The counterweight of a small lift is about 5 kg short, and its housing is full. Design a mass that goes on the outside of the housing's front face.

The face is 116 mm wide. Measure from its centreline and lower edge. Two M8 screws come out through it at y = -29.65, z = 215 and 239, and 11 mm of each stands out. They also hold a catch block inside, so they must be able to pull up tight.

A chain lever above your part swings down to z = 251. The opposite carriage passes 38 mm in front of the face. The weight, 25 kg with your part, moves at 5 m/min, but it may be stopped dead by its catch after a fall of 100 mm. People reach into this area when servicing. One per machine, 150 machines a year.

Only mass is asked for, so steel bar is the cheapest answer. A length of flat bar, 115 x 25 mm and 250 mm long, weighs 5.5 kg. It stays just inside the housing's width, ends 1 mm under the lever's lowest place and leaves 13 mm to the passing carriage.

Those 13 mm clear the carriage but not a finger, which needs 25 mm (ISO 13854). A slab thin enough for that would weigh under 3 kg, so the gap stays a crushing point. The lift must therefore be dead before anyone reaches in: its charger is unplugged and its fuse comes out first, as the charger alone can feed it, and I ask the mast's designer for a sign there, 40 x 100 mm, that says so. Whether that will do, or the counterweight should rather stay 2 kg short behind a 13 mm slab, is for the lead engineer to choose.

I round the long edges to 10 mm, so that a hand meets no sharp long edges. Bar of this width and radius isn't a usual stock size, so both are milled from 120 x 25 flat bar. The saw leaves sharp edges at both ends, where hands reach too, so these are chamfered by 1 mm before coating.

The only other work is two blind M8 holes in the back. Their thread is 14 mm deep, so a screw with 11 mm of engagement clamps before it bottoms. The drill point ends 6 mm short of the front, which stays closed. Both screws sit near the top and to one side, so the slab's weight turns on them with 1.6 N m, which the clamped face holds. It doesn't hold a dead stop. If the catch ends a fall of 100 mm within, say, 1 mm, the slab pulls with 100 times its weight, 5.4 kN, and turns with 160 N m. On screws 24 mm apart that makes 7.2 kN each, while the face grips with some 2.5 kN a screw. The slab then slips until the screws bear in their holes. They also carry the catch block, which stops the whole counterweight of 25 kg: 24.5 kN, 15.8 mm to the side of the screws, makes about 20 kN each. An M8 screw of class 8.8 shears at about 17 kN, so both must be of class 12.9, which shears at about 26 kN. Then the slab stays on, but it may hang askew, and both screws must be replaced after such a stop. The 1 mm is a guess, so a drop test of the catch has to show that the screws hold. Powder coating finishes it.

The part in build123d (millimetres):

```python
"""Weight slab. Round-edged flat bar; x = 0 lies on the housing's front face, and the slab reaches out to -x. The screws of the catch block hold it from inside."""

import math
from build123d import *

TOOTH_W = 5.3
GEAR_HUB = 63
DRIVE_Y = -55
SHAFT_STUB = 14.5
SHOULDER_L = 7
SHOULDER_Z = SHAFT_STUB + GEAR_HUB
SPROCKET_Z = SHOULDER_Z + SHOULDER_L
SHAFT_Y = DRIVE_Y - GEAR_HUB / 2 - SHAFT_STUB
CHAIN_Y = SHAFT_Y + SPROCKET_Z + TOOTH_W / 2
SLAB_T, SLAB_W, SLAB_H, SLAB_R, SLAB_TAP = 25, 115, 250, 10, 14
WEIGHT_PAWL_Z = 261
PIVOT_L = 10
WASHER_T = 1.6
PAWL_OFF = (PIVOT_L + WASHER_T) / 2
PAWL_BLOCK = (25, 30)
PAWL_STEP = 10
PAWL_SCREWS = (-46, -22)
PAWL_SCREW_Y = PAWL_OFF + (PAWL_BLOCK[1] - PAWL_STEP) / 2  # from the chain's plane


def outline(*corners):
    """A face through corners (x, y), or (x, y, radius) where it is rounded."""
    points, turns, edges = [Vector(c[0], c[1]) for c in corners], [], []
    for k, (corner, p) in enumerate(zip(corners, points)):
        a, b = (points[k - 1] - p).normalized(), (points[(k + 1) % len(points)] - p).normalized()
        r, half = corner[2] if len(corner) > 2 else 0, math.radians(a.get_angle(b)) / 2
        back = r / math.tan(half)
        turns.append((p + a * back, p + (a + b).normalized() * (r / math.sin(half) - r), p + b * back) if r else (p, None, p))
    for (start, middle, end), following in zip(turns, turns[1:] + turns[:1]):
        if middle is not None:
            edges.append(Edge.make_three_point_arc(start, middle, end))
        if (following[0] - end).length > 1e-6:
            edges.append(Edge.make_line(end, following[0]))
    return Face(Wire(edges))


def blind(d, depth, place):
    """A tapped blind hole that goes down from place, with the tap drill's run-out and point."""
    core = (d - {6: 1, 8: 1.25, 5: 0.8}[d]) / 2
    bore = outline((0, 0), (d / 2, 0), (d / 2, -depth), (core, -depth), (core, -depth - 3), (0, -depth - 3 - 0.6 * core))
    add(place * Solid.revolve(Plane.XZ * bore, 360, Axis.Z), mode=Mode.SUBTRACT)


with BuildPart() as slab:
    with BuildSketch():
        RectangleRounded(SLAB_T, SLAB_W, SLAB_R, align=(Align.MAX, Align.CENTER))
    extrude(amount=SLAB_H)
    chamfer(slab.edges().group_by(Axis.Z)[0] + slab.edges().group_by(Axis.Z)[-1], 1)  # no sharp edges at the sawn ends
    for z in PAWL_SCREWS:
        blind(8, SLAB_TAP, Location((0, CHAIN_Y - PAWL_SCREW_Y, WEIGHT_PAWL_Z + z), (0, 90, 0)))

result = slab.part
```
